- The cup being pressed stands on this. It rises through a loader's fork and tray and lifts the cup clear, so that the load cell below feels the whole force.
- Below: the cell's hub, 12 mm across and 0.5 mm proud of the cell's face, with an M5 thread 8 mm deep. Datum: the hub's top.
- Around it: a lid with a 24 mm opening, its top at 1.5 mm.
- The fork is 8 mm thick and the tray lies on it. The fork's opening leaves at least 12.5 mm free around the boss's axis. The tray's hole is 25 mm, and the cup's base, 24 mm across, is level with the tray's underside. Lift the cup by 1.5 mm; the fork must stay clear of the lid.
- Load: 480 N down.
- It wears and gets dirty, so staff change it from above, without taking off the lid.
- 10 a year, plus spares.

Height first. From the lid at 1.5 mm I need room for the fork, 8 mm of fork and 1.5 mm of lift. A height of 13.5 mm leaves 2.5 mm between fork and lid.

The diameter is 22 mm: 1 mm clear of the lid all round and 1.5 mm clear of the tray and the fork, while still supporting most of a 24 mm cup. A 0.5 mm chamfer leads it in.

It is round throughout, so I turn it from stainless 303 bar, which cuts freely and needs no coating that could wear off. An M5 stud, 7.5 mm long, is part of it, with a relief at the root so that the shoulder seats fully on the hub. The shoulder carries the force, not the thread: 480 N on 93 mm² is 5 MPa. Beyond the hub, the underside stays 0.5 mm off the cell's face.

A 2.8 mm hole in its side, at half height, stays above the lid, where a tommy bar reaches it.

The model, in FreeCAD:

```python
"""Anvil boss. Stands on the load cell, rises through fork and tray, and lifts the cup off its seat: all of the force goes through the cell.
Drawn upside down: the shoulder that sits on the hub is at z = 0, the stud points to +z and the cup's end to -z."""

import FreeCAD as App
import Part
from FreeCAD import Vector

BACK = Vector(0, 1, 0)
LEAD_IN = 0.5
PAD_STUD = 5
PAD_STUD_L = 7.5
PAD_RELIEF = (3.9, 1.3)
BOSS_D = 22
BOSS_H = 13.5


def turned(profile):
    """A profile of (radius, z), revolved about z."""
    points = [Vector(r, 0, z) for r, z in profile]
    face = Part.Face(Part.makePolygon(points + points[:1]))
    return face.revolve(Vector(0, 0, 0), Vector(0, 0, 1), 360)


d = BOSS_D
high = BOSS_H

neck, wide = PAD_RELIEF
piece = turned([
    (0, -high),
    (d / 2 - LEAD_IN, -high),
    (d / 2, LEAD_IN - high),
    (d / 2, 0),
    (neck / 2, 0),
    (neck / 2, wide),
    (PAD_STUD / 2, wide),
    (PAD_STUD / 2, PAD_STUD_L - LEAD_IN),
    (PAD_STUD / 2 - LEAD_IN, PAD_STUD_L),
    (0, PAD_STUD_L),
])

# Cross hole, 7 deep; the drill starts 1 mm outside the boss
drill = Part.makeCylinder(2.8 / 2, 7 + 1, Vector(0, -d / 2 - 1, -high / 2), BACK)

result = piece.cut(drill)
Part.show(result)
```
